- Set-up button in the side panel of an indoor camera, pressed by a fingertip a few times in its life.
- Positions run along its axis from the panel's outer face, inward.
- The panel is 2.5 mm thick, with a 3.7 mm hole chamfered 0.3 mm at the back.
- Behind it, a small switch on a circuit board has its tip at 6.1 mm and a travel of 0.15 mm.
- No mix of tolerances may hold the switch down.
- The button must not fall out, and must be found by touch.
- Other parts begin 3.7 mm from the axis behind the panel.
- It goes in from the back, before the board.
- 60,000 a year.

The board closes the space behind the panel, so the button can simply be trapped: no clip, no spring. It is one small ABS moulding, parted at its flange.

The head is 3.4 mm across, 0.15 mm a side less than the hole, and stands 1.2 mm proud. Pressed fully it moves 0.45 mm, so it never sinks below the face. The flange is 5.4 mm across and 1 mm thick; it bears on the panel's back outside the chamfer, whose mouth is 4.3 mm.

A slimmer stem, 2.4 mm at its root, ends 5.8 mm behind the face. That leaves 0.3 mm of idle travel before the switch's tip, twice the switch's own stroke, to absorb the tolerances of panel, bosses and board. The price is a slight rattle.

CAD program (build123d, mm):

```python
"""Button. z = 0 is the panel's outer face and z points out of it, so positions inward are negative."""

from build123d import *

DRAFT = 0.5
EDGE_R = 0.4
SIDE_T = 2.5
BUTTON_D = 3.4
BUTTON_PROUD = 1.2
BUTTON_GAP = 0.3
SIDE_SEAT = 7.7  # the switch's circuit board lies this far behind the face
SWITCH = (3, 2.5, 1.2, 1.6)  # B3U-1000P: length, width, case, overall
CUT = Mode.SUBTRACT


def discs(d, places=((0, 0),), bore=0):
    with BuildSketch() as sketch:
        with Locations(*places):
            Circle(d / 2)
            if bore:
                Circle(bore / 2, mode=CUT)
    return sketch.sketch


def straight(sketch, z0, z1, mode=Mode.ADD):
    extrude(sketch.moved(Pos(0, 0, z0)), z1 - z0, dir=(0, 0, 1), mode=mode)


def drafted(sketch, z0, z1, mode=Mode.ADD, draft=DRAFT):
    """Extrudes the sketch from z0, where it has its size, to z1, where it is smaller by the draft."""
    feature = extrude(sketch, abs(z1 - z0), dir=(0, 0, 1), taper=draft, mode=Mode.PRIVATE)
    add((feature if z1 > z0 else feature.mirror(Plane.XY)).moved(Pos(0, 0, z0)), mode=mode)


with BuildPart() as part:
    drafted(discs(BUTTON_D), -SIDE_T, BUTTON_PROUD)
    fillet(part.edges().group_by(Axis.Z)[-1], EDGE_R)
    straight(discs(BUTTON_D + 2), -SIDE_T - 1, -SIDE_T)
    drafted(discs(2.4), -SIDE_T - 1, -SIDE_SEAT + SWITCH[3] + BUTTON_GAP, draft=2)

result = part.part
```
